The thumb throws off a used pipette tip by pressing this button, at the back of the handle's top. Heights count from a flat step in the body, distances back from the step's upright wall.

- The wall rises 11 mm. The step is 10.4 mm deep and 18.8 mm wide at the wall, and narrows toward the back.
- An opening in the step starts at the wall and is 8.3 mm deep. It is 14.2 mm wide at the wall and about 8 mm at the back.
- A steel rod comes up through it, 5.6 mm from the wall. It is Ø2.5 mm, and Ø2 mm and knurled over its top 5.5 mm. A 0.2 mm chamfer leaves its end face Ø1.6 mm. It ends at +8.2 mm at rest.
- A spring's seat on the rod lies at −3.3 mm and moves with it.
- The button must travel 8 mm and then stop on the step.
- A careless thumb presses with 30 N, not always in the middle.
- Bare hands and ethanol.
- 10,000 a year.

A cap with its underside at +8 mm gives the travel and lands flat on the step, so the body takes a hard push. Its top carries on the line of the handle, with rounded edges, and it overhangs the back a little to give the thumb room.

Under it a stem, shaped like the opening and a few tenths of a millimetre smaller all round, reaches down to −2.8 mm. It is still in the opening at rest and keeps the cap from tilting or turning when pressed off centre.

The rod's knurl presses into a Ø1.98 mm hole over nearly 5 mm. The hole ends where the rod ends, so thumb force goes into its floor, 30 N at about 15 MPa, and doesn't load the grip. Below the knurl the hole is wide and leads the rod in.

Acetal is tough enough for the press fit and slides in the body. It is injection moulded; a pocket in the stem thins it against sinks and leaves about 1.3 mm of wall between pocket and knurl. Toward each flank about 3.5 mm beside the knurl stays solid; look for sinks there in the first mouldings.

The model, in CadQuery:

```python
"""Ejector button: a cap that carries on the body's top, on a cored stem.

Heights count from the body's open lower end, with the step at STEP_Z; x counts back from the axis
of the handle's round front, with the step's wall at STEP_X.
"""

from math import cos, radians, sin, tan
import cadquery as cq

DRAFT = 0.6
GRIP_R, FLANK, BACK, BACK_CROWN, BACK_R, WALL = 12.3, 20, 20.6, 0.5, 4, 1.4
TOP, TOP_SLOPE, TOP_CROWN, EDGE_R = 96.6, 10, 0.7, 0.9
STEP_X = 10.2
STEP_Z = 83.8
EJECT_X, EJECT_TRAVEL, EJECT_D = 15.8, 8, 2.5
CAP_BACK, CAP_R, PUSHER_END, EJECT_TOP = 22.8, 6, 81, 92
PUSHER_POCKET = [(11.8, 4.6), (15.2, 3.6), (15.2, 2.4), (13.4, 1)]  # half of its outline
KNURL_D, KNURL_L = 2, 5.5


def top_at(x):
    return TOP - x * tan(radians(TOP_SLOPE))


def flank_at(x, inset=0):
    return (GRIP_R - inset - x * sin(radians(FLANK))) / cos(radians(FLANK))


def grip_outline(inset=0, back=BACK, back_r=BACK_R):
    """Flat in front, along the step's wall, with flat flanks that close toward a crowned back."""
    front, corner = STEP_X + 0.35, back - inset - BACK_CROWN
    y_front, y_back = flank_at(front, inset), flank_at(corner, inset)
    return (
        cq.Sketch()
        .segment((front, -y_front), (corner, -y_back))
        .arc((corner, -y_back), (back - inset, 0), (corner, y_back))
        .segment((corner, y_back), (front, y_front))
        .segment((front, y_front), (front, -y_front))
        .assemble()
        .vertices(">X")
        .fillet(back_r - inset)
        .reset()
    )


def above_top():
    """All that lies over the button's crowned top, which slopes up from the back."""
    slope = radians(TOP_SLOPE - 4)
    plane = cq.Plane(
        origin=(STEP_X, 0, top_at(STEP_X) + 0.7),
        xDir=(0, 1, 0),
        normal=(cos(slope), 0, -sin(slope)),
    )
    return (
        cq.Workplane(plane)
        .moveTo(-17, -TOP_CROWN)
        .threePointArc((0, 0), (17, -TOP_CROWN))
        .lineTo(17, 27)
        .lineTo(-17, 27)
        .close()
        .extrude(20, both=True)
    )


under, knurl, clear, grip = STEP_Z + EJECT_TRAVEL, EJECT_TOP - KNURL_L, EJECT_D / 2 + 0.03, KNURL_D / 2 - 0.01

cap = (
    cq.Workplane("XY", origin=(0, 0, under))
    .placeSketch(grip_outline(0.2, CAP_BACK + 0.2, CAP_R))
    .extrude(6, taper=1)
    .cut(above_top())
    .faces(">Z")
    .edges()
    .fillet(EDGE_R)
)
stem = (
    cq.Workplane("XY", origin=(0, 0, under))
    .placeSketch(grip_outline(WALL + 0.95))
    .extrude(PUSHER_END - under, taper=DRAFT)
)
pocket = (
    cq.Workplane("XY", origin=(0, 0, PUSHER_END))
    .polyline([(x, -y) for x, y in PUSHER_POCKET] + PUSHER_POCKET[::-1])
    .close()
    .extrude(under - PUSHER_END + 1, taper=DRAFT)
)
# clear on the rod's shank, tight on its knurl
bore = (
    cq.Workplane("XZ", origin=(EJECT_X, 0, 0))
    .polyline([
        (0, PUSHER_END),
        (clear + 0.05, PUSHER_END),
        (clear, knurl + 0.3),
        (grip, knurl + 0.8),
        (grip, EJECT_TOP),
        (0, EJECT_TOP),
    ])
    .close()
    .revolve(360, (0, 0, 0), (0, 1, 0))
)

result = cap.union(stem).cut(pocket).cut(bore)
```
